Please design the lid of a small quadcopter's frame. It ties three posts together at the top and carries the battery holder.

Take the centre of the four rotors as datum, x to the left, y to the tail. The posts, 3.5 mm across, stand at (±6.8, -30.6) and (0, 31.5), and each takes an M2 screw from above. The holder, 20.8 mm wide over its feet and 8 mm long, is centred at (0, -2), with M2 screws at (±8.4, -2).

In a crash the cell pushes the holder forward with 7.4 N. Otherwise the plate only has to keep the posts in place. Air must reach the rotors freely, so in plan keep out of the four 35 mm circles centred at (±25.1, ±19). Aerials lie just beneath. Every tenth of a gram counts, and 4,000 are needed a year.

The loads are small and the circles leave a channel 15.2 mm wide, so this is a narrow flat plate: 1 mm phenolic laminate, routed from sheet. It is light and doesn't screen the aerials.

The body is 13.2 mm wide, which leaves 1 mm to each circle, and narrows to 9.8 mm at the tail. At the battery holder two ears widen it to 20.2 mm. They sit where the circles curve away, and leave 0.65 mm of material outside each 2.1 mm screw hole. The crash load of 7.4 N puts 3.7 N on each screw; over 2 x 1 mm of bearing area that is about 2 MPa.

Lobes surround the two front posts, with a notch between them. They come closest to the circles, at about 0.5 mm. Four windows along the middle take out mass where nothing is fastened. Their tightest corners have 0.55 mm radii, so a 1 mm cutter can run round them.

The model, in build123d:

```python
"""Top plate."""

import math
from build123d import *

FRONT_POST_X, FRONT_POST_Y, REAR_POST_Y = 6.8, -30.6, 31.5
TOP_T = 1
M2_CLEAR = 2.1
SPINE, TAIL, LOBE_R, TAIL_Y, ROUTER_R = 6.6, 4.9, 2.7, 34.6, 0.55
EAR_X = 10.1
POSTS = [(-FRONT_POST_X, FRONT_POST_Y), (FRONT_POST_X, FRONT_POST_Y), (0, REAR_POST_Y)]
NUT_AF = 4
LOOP_Y = -2
LOOP_W = 12.8
LOOP_SCREW_X = (LOOP_W + NUT_AF) / 2
LOOP_SCREWS = [(-LOOP_SCREW_X, LOOP_Y), (LOOP_SCREW_X, LOOP_Y)]


def both_sides(half):
    """The corners of a symmetric outline from those of its left half, listed nose to tail."""
    return half + [(-x, *rest) for x, *rest in reversed(half) if x]


def rounded_outline(corners):
    """A face through corners (x, y) or (x, y, radius)."""
    points = [Vector(c[:2]) for c in corners]
    bends = []
    for before, corner, after, (_, _, *radius) in zip(points[-1:] + points, points, points[1:] + points[:1], corners):
        enter, leave = (corner - before).normalized(), (after - corner).normalized()
        reach = (radius[0] if radius else ROUTER_R) * math.tan(math.radians(enter.get_angle(leave)) / 2)
        bends.append((corner - enter * reach, corner + leave * reach, enter))
    with BuildSketch(mode=Mode.PRIVATE) as outline:
        with BuildLine():
            for (start, end, enter), (following, *_) in zip(bends, bends[1:] + bends[:1]):
                if start != end:
                    TangentArc(start, end, tangent=enter)
                Line(end, following)
        make_face()
    face = outline.face()
    return face if face.normal_at().Z > 0 else -face


half = [(0, -28.9, 4), (3.8, -30.4, 2), (4.8, FRONT_POST_Y - LOBE_R, 2), (FRONT_POST_X + LOBE_R, FRONT_POST_Y - LOBE_R, LOBE_R), (FRONT_POST_X + LOBE_R, -28, 3), (SPINE, -23.2, 6),
        (SPINE, LOOP_Y - 6.2, 1.5), (EAR_X, LOOP_Y - 3.2, 1), (EAR_X, LOOP_Y + 3.2, 1), (SPINE, LOOP_Y + 6.2, 1.5), (SPINE, 17.3, 1), (TAIL, 19.3, 1), (TAIL, 31.4, 1), (0, TAIL_Y, 3)]
windows = [
    both_sides([(0, -26.2), (2.1, -24.3), (2.1, -20.5), (0, -18.6)]),
    [(-4, -18.2), (-2.3, -18.2), (0, -16), (2.3, -18.2), (4, -18.2), (4, -8.8), (1.3, -8.8), (0.1, -7.6), (-4, -7.6)],
    [(4, 14.5), (2.3, 14.5), (0, 12.1), (-2.3, 14.5), (-4, 14.5), (-4, 4.8), (-1.3, 4.8), (-0.1, 3.6), (4, 3.6)],
    both_sides([(0, 15.1), (1, 15.9), (1, 19), (1.4, 20), (1.4, 27.7), (0, 29)]),
]
with BuildPart() as plate:
    with BuildSketch():
        add(rounded_outline(both_sides(half)))
        for window in windows:
            add(rounded_outline(window), mode=Mode.SUBTRACT)
        with Locations(*POSTS, *LOOP_SCREWS):
            Circle(M2_CLEAR / 2, mode=Mode.SUBTRACT)
    extrude(amount=TOP_T)

result = plate.part
```
